A quadcopter needs a propeller that turns anticlockwise, seen from above.
- Diameter: 10 inches (254 mm), pitch between 5 and 5.5 inches over the working part of the blade.
- Thrust: 45 N at 15,900 rpm, with 0.69 N m of torque.
- It stands on a 14 mm metal seat with fine grooves that bite into it, over a 5 mm shaft.
- A flanged M5 locknut, 11.8 mm across and 7.1 mm high, clamps it from above. The shaft ends 18.5 mm above the seat, and the nut must be fully on.
- Outdoor use; it must survive brushes with grass.
- 4,000 a year.

At 4,000 a year, twisted blades are a moulding job. PA6-GF30 is stiff enough to hold its pitch and tough enough for grass.

Three blades share the thrust, 15 N each. The blade angle falls from 27 degrees at the root to 9 at the tip, which keeps the pitch near 135 mm over the middle of the blade. Thickness falls from about 3.3 mm at the hub to 1 mm at the tip. A blade of about 4 g with its centre near 54 mm pulls outward with some 0.6 kN at full speed, roughly 20 MPa at the root, where 1 mm fillets join it to the hub. Thrust bends the root as well, so the first mouldings need a spin test.

The hub is 20 mm across and 10.5 mm high, so the shaft ends 0.9 mm above the nut. Six pockets from below keep its upright walls near 2 mm, which limits sink marks and voids.

The blades do not overlap from above, so a two-part mould opens along the axis. The hub has 1.5 degrees of draft. Blunt edges, 0.9 mm leading and 0.6 mm trailing, let the plastic fill them.

The part in build123d (millimetres):

```python
"""Anticlockwise propeller. z is measured from the plane of the blades, 5 mm above the metal seat."""

import functools
import math
from build123d import *

PROP_D, BLADES, HUB_D, HUB_BELOW, HUB_ABOVE, HUB_BORE, DRAFT = 254, 3, 20, 5, 5.5, 5.1, 1.5
POCKETS, POCKET_IN, POCKET_OUT, POCKET_DEPTH, HUB_RIB = 6, 4.6, 7.9, 7.5, 1.8
BLADE = [(7.5, 5.2, 5.2, 27, 4), (14, 8.3, 8.2, 26.5, 3.6), (21, 10, 10.6, 25.5, 3.2), (31, 10.9, 11.7, 24, 2.8), (45, 11.4, 11, 22.5, 2.4), (60, 11.2, 9.8, 19.5, 2.1),
         (77, 10.2, 8.2, 16, 1.8), (94, 8.8, 6.5, 13, 1.6), (111, 7.3, 4.9, 10.5, 1.3), (128, 5.5, 3.5, 9, 1.1)]
CAMBER, LEADING_LAND, TRAILING_LAND, ROOT_R = 0.04, 0.9, 0.6, 1
TIP_ARC = [(119.5, 7.2), (124.8, 3.2), (PROP_D / 2 - 0.1, -4.5)]


def turned(profile):
    """The half section through (radius, z), to revolve about z."""
    with BuildSketch(Plane.XZ, mode=Mode.PRIVATE) as sketch:
        Polygon(*profile, align=None)
    return sketch.sketch


def sectors(inner, outer, count, rib, radius):
    """The openings of a spoked ring."""
    with BuildSketch(mode=Mode.PRIVATE) as sketch:
        Circle(outer)
        Circle(inner, mode=Mode.SUBTRACT)
        with PolarLocations(outer, count):
            Rectangle(2 * outer - inner, rib, mode=Mode.SUBTRACT)
        fillet(sketch.vertices(), radius)
    return sketch.sketch


def mean_line(row):
    """The four poles (y, z) of a blade section's mean line, from the leading edge."""
    _, lead, trail, angle, _ = row
    chord, slope = lead + trail, math.tan(math.radians(angle))
    return [(lead - chord * k / 3, (lead - chord * k / 3) * slope + (4 / 3 * CAMBER * chord if k in (1, 2) else 0)) for k in range(4)]


def aerofoil(row):
    radius, thickness = row[0], row[4]
    halves = (LEADING_LAND / 2, (2.25 * thickness - 1.25 * LEADING_LAND) / 2 - 0.1 * thickness, 0.1 * thickness + TRAILING_LAND / 2, TRAILING_LAND / 2)
    upper, lower = ([(y, z + side * half) for (y, z), half in zip(mean_line(row), halves)] for side in (1, -1))
    with BuildSketch(Plane.YZ.offset(radius), mode=Mode.PRIVATE) as section:
        with BuildLine():
            Bezier(*upper)
            Line(upper[-1], lower[-1])
            Bezier(*reversed(lower))
            Line(lower[0], upper[0])
        make_face()
    return section.sketch


@functools.cache
def make_propeller_ccw():
    with BuildPart() as blade:
        loft([aerofoil(row) for row in BLADE])
        with BuildSketch():
            with BuildLine():
                ThreePointArc(*TIP_ARC)
                Polyline(TIP_ARC[2], (PROP_D, TIP_ARC[2][1]), (PROP_D, TIP_ARC[0][1]), TIP_ARC[0])
            make_face()
        extrude(amount=HUB_ABOVE, both=True, mode=Mode.SUBTRACT)
    lean = math.tan(math.radians(DRAFT))
    with BuildPart() as pocket:
        for depth in (0, POCKET_DEPTH):
            with BuildSketch(Plane.XY.offset(depth - HUB_BELOW)):
                slim = lean * depth
                add(sectors(POCKET_IN + slim, POCKET_OUT - slim, POCKETS, HUB_RIB + 2 * slim, 1 - slim).faces().sort_by(Axis.Y)[-1])
        loft(ruled=True)
    with BuildPart() as propeller:
        revolve(turned([(HUB_BORE / 2, -HUB_BELOW), (HUB_D / 2 - lean * HUB_BELOW, -HUB_BELOW), (HUB_D / 2, 0), (HUB_D / 2 - lean * HUB_ABOVE, HUB_ABOVE), (HUB_BORE / 2, HUB_ABOVE)]), Axis.Z)
        with PolarLocations(0, BLADES):
            add(blade.part)
        fillet([edge for edge in propeller.edges().filter_by(GeomType.BSPLINE) if math.hypot((edge @ 0.5).X, (edge @ 0.5).Y) < HUB_D / 2 + 0.1], ROOT_R)
        with PolarLocations(0, POCKETS):
            add(pocket.part, mode=Mode.SUBTRACT)
    return propeller.part


result = make_propeller_ccw()
```
